- Connects the output of a robot's forearm-roll reducer to the forearm.
- Datum: middle of the face toward the reducer, z toward the forearm.
- Reducer: an output ring 62 mm across that stands up to z = 2, with eight M4 threads on a 46 mm circle, 9 mm deep.
- The elbow's fixed nose ends at z = −1.
- Forearm: eight-sided foot, 112 × 112 mm with 20 mm corners, its eight edges rounded to a 12 mm radius; M6 screws at (±39, ±39); 4 mm dowels at (−24, −48) and (24, 48).
- A cable sleeve of 18.8 mm passes through the middle. Its 35 mm collar is held by M3 screws at (±13.5, 0).
- Loads: 177 N m bending, 50 N m twist at peak.
- A mark must show the joint's zero, in line with a 3 mm hole in the rim of the elbow's nose at x = 0, on the +y side.
- 20 a year, indoors.

Two bolt patterns that do not match have to meet in a short length. I put a 10 mm plate of 6061 between them, milled from a block, because the seat and the dowel holes must be true to each other.

A seat 62 mm across and 2 mm deep centres the plate on the output ring. That leaves 8 mm under the M4 heads, so M4 × 16 screws reach 8 mm into the reducer. Bending loads the worst of the eight with 2 × 177 / (8 × 0.023) = 1.9 kN.

The forearm's M6 screws get threads through the full 10 mm. Its dowels are pressed into holes reamed 0.02 mm under size. The central bore is 19 mm, which just passes the sleeve, and the sleeve's collar fits inside the ring of M4 heads with 2 mm to spare.

The outline follows the forearm's foot, so no step shows. A 3 mm hole in the rim marks zero.

The model, in build123d:

```python
"""J4 flange."""

import math
from collections import namedtuple
from build123d import *

PITCH = {2.5: 0.45, 3: 0.5, 4: 0.7, 5: 0.8, 6: 1, 8: 1.25, 10: 1.5, 12: 1.75}
TAP_DRILL = {2.5: 2.05, 3: 2.5, 4: 3.3, 5: 4.2, 6: 5, 8: 6.8, 10: 8.5, 12: 10.2}
CLEAR = {2.5: 2.9, 3: 3.4, 4: 4.5, 5: 5.5, 6: 6.6, 8: 9, 10: 11, 12: 13.5}
LEAD_IN, FLARE = 0.5, 30  # the chamfer of a seat; the slope of a flared pocket, in degrees
DOWEL_GRIP = 0.02  # a dowel is pressed into a hole that is reamed so much under its size
Gear = namedtuple("Gear", "od flange pcd m body depth out_z out_d out_pcd out_n out_m bore shaft in_d in_pcd in_m tail")
GEAR_20 = Gear(95, 8, 84, 3, 74, 19.5, 19, 62, 46, 8, 4, 21, 26, 34, 27.5, 3, 12)
PILOT = 2  # an output flange enters its seat so far
ADD = Mode.ADD
CUT = Mode.SUBTRACT
PLAN = Plane.XY
MIDDLE = [(0, 0)]


def moved(plane, u=0, v=0, w=0, turn=0):
    """A plane shifted along its own axes, and turned about its normal."""
    return Plane(plane.location * Location((u, v, w), (0, 0, turn)))


def back(plane, w=0):
    """A plane shifted along its normal and turned over."""
    return Plane(plane.origin + plane.z_dir * w, plane.x_dir, -plane.z_dir)


def polar(r, angle):
    return r * math.cos(math.radians(angle)), r * math.sin(math.radians(angle))


def within(outer, inner):
    return Plane(outer.location * inner.location)


def on_rim(on, r, angle, w):
    """The plane that touches a cylinder about a plane's normal, at that angle and height."""
    return within(on, Plane((*polar(r, angle), w), z_dir=(*polar(1, angle), 0)))


def circle_of(pcd, count, start=None):
    start = 180 / count if start is None else start
    return [polar(pcd / 2, start + 360 * k / count) for k in range(count)]


def grid(us, vs):
    return [(u, v) for u in us for v in vs]


def corners(u, v):
    return grid((-u, u), (-v, v))


def outline(*points):
    """A polygon; a third number at a corner rounds it."""
    if sum(a[0] * b[1] - a[1] * b[0] for a, b in zip(points, points[1:] + points[:1])) < 0:
        points = points[::-1]
    with BuildSketch() as shape:
        Polygon(*[p[:2] for p in points], align=None)
        for p in points:
            if len(p) > 2:
                fillet(shape.vertices().sort_by_distance((p[0], p[1], 0))[0], p[2])
    return shape.sketch


def oblong(u0, u1, v0, v1, r=0):
    w, h = abs(u1 - u0), abs(v1 - v0)
    with BuildSketch() as shape:
        with Locations(((u0 + u1) / 2, (v0 + v1) / 2)):
            if r > min(w, h) / 2 - 1e-6:
                SlotOverall(max(w, h), min(w, h), rotation=90 * (h > w))
            elif r:
                RectangleRounded(w, h, r)
            else:
                Rectangle(w, h)
    return shape.sketch


def pad(plane, sketch, start, end, mode=ADD):
    """Extrudes a sketch on a plane, from one height to another."""
    return extrude(plane.offset(min(start, end)) * sketch, amount=abs(end - start), dir=plane.z_dir, mode=mode)


def turned(*profile, on=PLAN, mode=ADD):
    """Revolves a profile of (radius, height) about the plane's normal."""
    upright = Plane(on.origin, on.x_dir, -on.y_dir)
    return revolve(upright * outline(*profile), Axis(on.origin, on.z_dir), mode=mode)


def octagon(half, low, high, cut_u, cut_v, r):
    right = [(half - cut_u, low), (half, low + cut_v), (half, high - cut_v), (half - cut_u, high)]
    return outline(*[(u, v, r) for u, v in right], *[(-u, v, r) for u, v in right[::-1]])


Cut = namedtuple("Cut", "kind on points d depth extra", defaults=(MIDDLE, 0, 0, None))


def bored(on, d, depth, points=MIDDLE, lead=0):
    return Cut("bore", on, points, d, depth, lead)


def seat(on, d, depth, points=MIDDLE):
    return bored(on, d, depth, points, LEAD_IN)


def drilled(on, points, d, depth, countersink=0):
    return Cut("drill", on, points, d, depth, countersink)


def reamed(on, points, d, depth, through=False):
    return Cut("ream", on, points, d, depth, through)


def tapped(on, points, m, depth, through=False):
    return Cut("tap", on, points, m, depth, through)


def zero_hole(on, r, angle, w):
    """A small hole in a joint's rim; at the joint's zero it is in line with its fellow on the next link."""
    return drilled(on_rim(on, r, angle, w), MIDDLE, 3, 2)


def machine(cuts):
    """Takes machined features out of the part that is being built."""
    voids = []
    for kind, on, points, d, depth, extra in (cut for cut in cuts if cut.kind != "face"):
        r = d / 2
        if kind == "pocket":
            void = pad(PLAN, oblong(-extra[0] / 2, extra[0] / 2, -extra[1] / 2, extra[1] / 2, r), -depth, 0, Mode.PRIVATE)
        elif kind == "flare":
            void = extrude(PLAN.offset(-depth) * oblong(-extra[0] / 2, extra[0] / 2, -extra[1] / 2, extra[1] / 2, r), depth, taper=-FLARE, mode=Mode.PRIVATE)
        elif kind == "groove":
            void = turned((r - extra / 2, 0), (r + extra / 2, 0), (r + extra / 2, -depth), (r - extra / 2, -depth), mode=Mode.PRIVATE)
        else:
            mouth, floor = [(r + extra, 0), (r, -extra)] if kind in ("bore", "drill") and extra else [(r, 0)], [(0, -depth)]
            if kind in ("tap", "ream") and not extra:
                core, more = (TAP_DRILL[d] / 2, 3 * PITCH[d]) if kind == "tap" else (r - 0.1, 1)
                floor = [(core, -depth), (core, -depth - more), (0, -depth - more)]
            void = turned((0, 0), *mouth, (r, -depth), *floor, mode=Mode.PRIVATE)
        voids += [moved(on, *p).location * void for p in points]
    if voids:
        add(voids, mode=CUT)


Plate = namedtuple("Plate", "shape thickness cuts")  # a flat piece on z = 0
J4_SLEEVE_HOLES = [(-13.5, 0), (13.5, 0)]
TUBE_HALF = 56
J4_FLANGE_THICK = 10
ROOT_HOLES = corners(39, 39)
ROOT_TAPS = tapped(PLAN.offset(J4_FLANGE_THICK), ROOT_HOLES, 6, J4_FLANGE_THICK, True)
ROOT_DOWELS = reamed(ROOT_TAPS.on, [(-24, -48), (24, 48)], 4 - DOWEL_GRIP, 5)
J4_SLEEVE_TAPS = tapped(ROOT_TAPS.on, J4_SLEEVE_HOLES, 3, J4_FLANGE_THICK - PILOT, True)
J4_FLANGE = Plate(octagon(TUBE_HALF, -TUBE_HALF, TUBE_HALF, 20, 20, 12), J4_FLANGE_THICK, [
    seat(back(PLAN), GEAR_20.out_d, PILOT), bored(back(PLAN), 19, J4_FLANGE_THICK),
    drilled(ROOT_TAPS.on, circle_of(GEAR_20.out_pcd, GEAR_20.out_n), CLEAR[4], J4_FLANGE_THICK), ROOT_TAPS, ROOT_DOWELS, J4_SLEEVE_TAPS,
    zero_hole(PLAN, TUBE_HALF, 90, J4_FLANGE_THICK / 2)])
spec = J4_FLANGE

with BuildPart() as piece:
    pad(PLAN, spec.shape, 0, spec.thickness)
    machine(spec.cuts)

result = piece.part
```
